A camera gimbal of about 0.4 kg rides on four silicone balls to keep out rotor vibration. This part sits on the balls and carries the gimbal. Origin: the pan axis.

The balls stand at ±36, ±35 mm, and each has a stiffness of 1 N/mm. Their necks snap into 8 mm holes in 1.5 mm sheet. Below hangs the pan motor, 43 mm in diameter, with four M2.5 threads on an 8 mm radius at 45° and a 7 mm hollow shaft that passes leads. On top, a 48 × 48 mm controller is taped down; it has a recess for screw heads in its middle.

Four fixed pillars, 6 mm thick, pass through this level at ±37, ±17 mm. The part sways on its balls and must not touch them. Shocks reach 3 g. Outdoor use; 100 a year.

The balls' necks settle the thickness at 1.5 mm, so a flat laser-cut plate of 5052, anodised, does the job.

Four pillars stand between the balls, so the outline becomes an X. Its middle is 52 mm square, which supports the whole controller, and four arms reach out to the 8 mm holes. The arms need room to sway past the pillars: in a 3 g shock from the side each ball carries 3 N and gives 3 mm, if it is as stiff sideways as upright. Arms 17 mm wide would have 2.3 mm to spare and strike the pillars, 0.7 mm short of clearing them. So the arm edges beside the pillars stand 3 mm further from them in y, and run from (26, 17) to (43, 33) in each quarter. That leaves 4.5 mm, enough for balls as soft as 0.7 N/mm sideways, and arms 14.8 mm wide. Overall it measures 86 × 84 mm, with 4 mm radii.

At 3 g each ball carries 3 N, about 30 mm beyond the motor's edge. An arm 14.8 mm wide then sees 90 / 5.6 = 16 MPa, so there is no need for ribs. The motor screws get 2.9 mm holes. The centre hole is 9 mm, 1 mm wider all round than the motor's shaft, so the moving leads don't rub on a sheet edge.

CAD program (build123d, mm):

```python
"""Damper plate."""

import math
from build123d import *

DAMPER_PLATE_T = 1.5
DAMPERS = [(x, y) for x in (-36, 36) for y in (-35, 35)]
DAMPER_NECK = 8
GIMBAL_SCREW_R = 8
GIMBAL_BORE = 7
CUT = Mode.SUBTRACT
CLEAR = {2.2: 2.5, 2.5: 2.9, 2.9: 3.3, 3: 3.4, 4: 4.5}  # clearance holes by screw


def sin(degrees):
    return math.sin(math.radians(degrees))


def cos(degrees):
    return math.cos(math.radians(degrees))


def polar(r, angle):
    return (r * cos(angle), r * sin(angle))


def ring(r, count, start=0):
    return [polar(r, start + 360 * i / count) for i in range(count)]


def anticlockwise(points):
    area = sum(a[0] * b[1] - b[0] * a[1] for a, b in zip(points, points[1:] + points[:1]))
    return points if area > 0 else points[::-1]


def whole_plan(quarter):
    half = quarter + [(x, -y) for x, y in quarter[::-1]]
    return anticlockwise(half + [(-x, y) for x, y in half[::-1]])


def drilled(points, d):
    with Locations(*points):
        Circle(d / 2, mode=CUT)


GIMBAL_SCREWS = ring(GIMBAL_SCREW_R, 4, 45)

x, y = DAMPERS[-1]
with BuildPart() as plate:
    with BuildSketch() as sketch:
        Polygon(*whole_plan([(14, 26), (x - 4, y + 7), (x + 7, y + 7), (x + 7, y - 2), (26, 17)]), align=None)
        fillet(sketch.vertices(), 4)
        drilled(DAMPERS, DAMPER_NECK)
        drilled(GIMBAL_SCREWS, CLEAR[2.5])
        Circle(GIMBAL_BORE / 2 + 1, mode=CUT)  # wider than the motor's bore, so that the leads don't touch its edge
    extrude(amount=DAMPER_PLATE_T)

result = plate.part
```
